In our rover's drive motors, the input hub of a reduction gear is screwed on to the end of the rotor shaft. The pull of that M4 screw, up to about 6 kN, has to pass from the hub to the inner ring of the shaft's front ball bearing, so that both are clamped against a shoulder.

Datum: the hub's end face, 31 mm across, with a 14 mm bore and a keyway 5 mm wide that reaches 9.3 mm from the axis. The bearing's inner ring begins 2.8 mm further on; its face runs from 15 to 20 mm in diameter. The shaft there is 15 mm. The bearing's outer ring and a fixed housing lip of 28 mm bore must not be touched.

It turns at up to 2,400 rpm in grease. Each rover has seven such motors, which makes fourteen pieces a year. Please fill that gap.

What fills the gap is a plain ring, 2.8 mm long, turned from C45 bar and blackened.

The outside is 19 mm. It stays within the inner ring's face and leaves 4.5 mm to the fixed lip all round. The bore is 15.1 mm, which slips over the shaft and leaves the centring to the bearing and hub.

Both faces get 0.3 mm chamfers, because a burr here would tilt the hub. That leaves a clamped area of π/4 × (18.4² − 15.7²) = 72 mm² at the bearing, so 6 kN presses with 83 MPa. At the hub the keyway takes about 5 × 1.4 = 7 mm² of it, which leaves 65 mm² and 92 MPa. Aluminium would stand that as well; steel costs no more at this size and expands with the shaft.

CAD program (build123d, mm):

```python
"""Rotor spacer. The input hub's screw clamps the front bearing's inner ring through it."""

from build123d import *

BOND = 0.1
WAVE_TOP = 20.2
FRONT_BEARING = (15, 32, 9)
FRONT_SEAT = 23
ROTOR_COLLAR = 19
UP = (Align.CENTER, Align.CENTER, Align.MIN)
bore = FRONT_BEARING[0] + BOND
d = ROTOR_COLLAR
long = FRONT_SEAT - WAVE_TOP
edge = 0.3

with BuildPart() as ring:
    Cylinder(d / 2, long, align=UP)
    Hole(bore / 2)
    if edge:
        chamfer(ring.edges().filter_by(GeomType.CIRCLE), edge)

result = ring.part
```
